Carry a small compressor above an inverter on a field robot's deck. The unit weighs 15 kg; with bumps allow 440 N, acting near the middle.

Zero is the deck's top at the middle of the inverter; x forward, y left.
- Compressor feet: M6 at x = ±42, y = −170 and +70, screwed from below.
- Inverter: 150 long, 350 wide over its feet and 95 high. It needs air. Its leads, up to 10 mm thick, leave toward −y between x = −35 and 30, 50 to 70 mm up, and run straight for about 60 mm.
- Deck: 3 mm sheet, M5 screws from below at x = −20 and 56, y = ±219.
- A box stands 88 mm behind zero and a cabinet 148 mm ahead; the deck ends at y = ±296.

Outdoor use. Two needed a year.

One folded bridge does it: a top, two legs and two feet from a single 4 mm sheet of 5052, with no welding. It is 160 mm long, which fits ahead of the box, and 400 mm wide, so the legs stand outside the inverter's feet.

The compressor's feet at y = 70 take most of the load, 440 × 170/240 = 312 N. The top then bends with about 29 Nm, or about 73 MPa across its two screw holes, well inside what 5052 bears.

At 162 mm high, the stand leaves 63 mm of air over the inverter. A 96 × 82 mm window in each leg lets air through and passes the leads straight out. The feet turn outward to 234 mm and carry pressed M5 nuts, since screws come from under the deck.

CAD program (build123d, mm):

```python
"""Compressor stand."""

from functools import cache
from build123d import *

X, Y, Z = Vector(1, 0, 0), Vector(0, 1, 0), Vector(0, 0, 1)
BOTH = (-1, 1)
CLEAR = {3: 3.4, 4: 4.5, 5: 5.5, 6: 6.6, 8: 9, 10: 11, 12: 13}  # clearance holes, ISO 273
CLINCH_HOLE = 6.4
THICK_SHEET = 4
THICK_R = 5
STAND = (160, 400, 162)
STAND_FOOT = 34
STAND_SCREWS = (-20, 56)
TANK_ENDS = (-230, 130)
TANK_FEET = (84, 240)


def grid(dx, dy, z=0):
    return [Vector(i * dx / 2, j * dy / 2, z) for i in BOTH for j in BOTH]


def block(x, y, z, r=0, along=Axis.Z, mode=Mode.ADD):
    """A box between the limits x, y and z, with its edges along one axis rounded."""
    box = Solid.make_box(x[1] - x[0], y[1] - y[0], z[1] - z[0], Plane((x[0], y[0], z[0])))
    add(box.fillet(r, box.edges().filter_by(along)) if r else box, mode=mode)


def span(size, middle=0):
    return middle - size / 2, middle + size / 2


def pins(points, way, d, length, mode=Mode.ADD):
    add([Solid.make_cylinder(d / 2, length, Plane(p, z_dir=way)) for p in points], mode=mode)


def holes(points, way, d, depth):
    pins(points, way, d, depth, Mode.SUBTRACT)


def flange(start, end, out, up, t, *steps):
    """Sheet that leaves the edge start-end of its upper face along out. A step is a flat length, or a bend (angle toward up, inside radius)."""
    start, end, here, way = Vector(start), Vector(end), Vector(), X
    with BuildSketch(Plane(start, x_dir=out, z_dir=out.cross(up))) as section:
        with BuildLine():
            Line(here, here - Y * t)
            for step in steps:
                normal = Z.cross(way)
                if isinstance(step, tuple):
                    angle, r = step
                    centre = here + normal * (r if angle > 0 else -r - t)
                    for p in (here - normal * t, here):
                        ThreePointArc(*(centre + (p - centre).rotate(Axis.Z, angle * f) for f in (0, 0.5, 1)))
                    here, way = centre + (here - centre).rotate(Axis.Z, angle), way.rotate(Axis.Z, angle)
                else:
                    for p in (here - normal * t, here):
                        Line(p, p + way * step)
                    here += way * step
            Line(here, here - Z.cross(way) * t)
        make_face()
    extrude(section.sketch, (end - start).length, dir=(end - start).normalized())


STAND_NUTS = [Vector(x, s * (STAND[1] + STAND_FOOT + 4) / 2, THICK_SHEET) for x in STAND_SCREWS for s in BOTH]
TANK_SCREWS = [p + Y * sum(TANK_ENDS) / 2 for p in grid(*TANK_FEET)]


@cache
def make_compressor_stand():
    (length, width, height), t, turn = STAND, THICK_SHEET, THICK_SHEET + THICK_R
    with BuildPart() as part:
        block(span(length), span(width - 2 * turn), (height - t, height))
        for s in BOTH:
            edge = s * (width / 2 - turn)
            flange((-length / 2, edge, height - t), (length / 2, edge, height - t), Y * s, -Z, t, (90, THICK_R), height - 2 * turn, (-90, THICK_R), STAND_FOOT - THICK_R)
        block(span(length - 64), span(width + 2), (36, height - 44), 10, Axis.Y, Mode.SUBTRACT)
        holes(STAND_NUTS, -Z, CLINCH_HOLE, t)
        holes([p + Z * height for p in TANK_SCREWS], -Z, CLEAR[6], t)
    return part.part


result = make_compressor_stand()
```
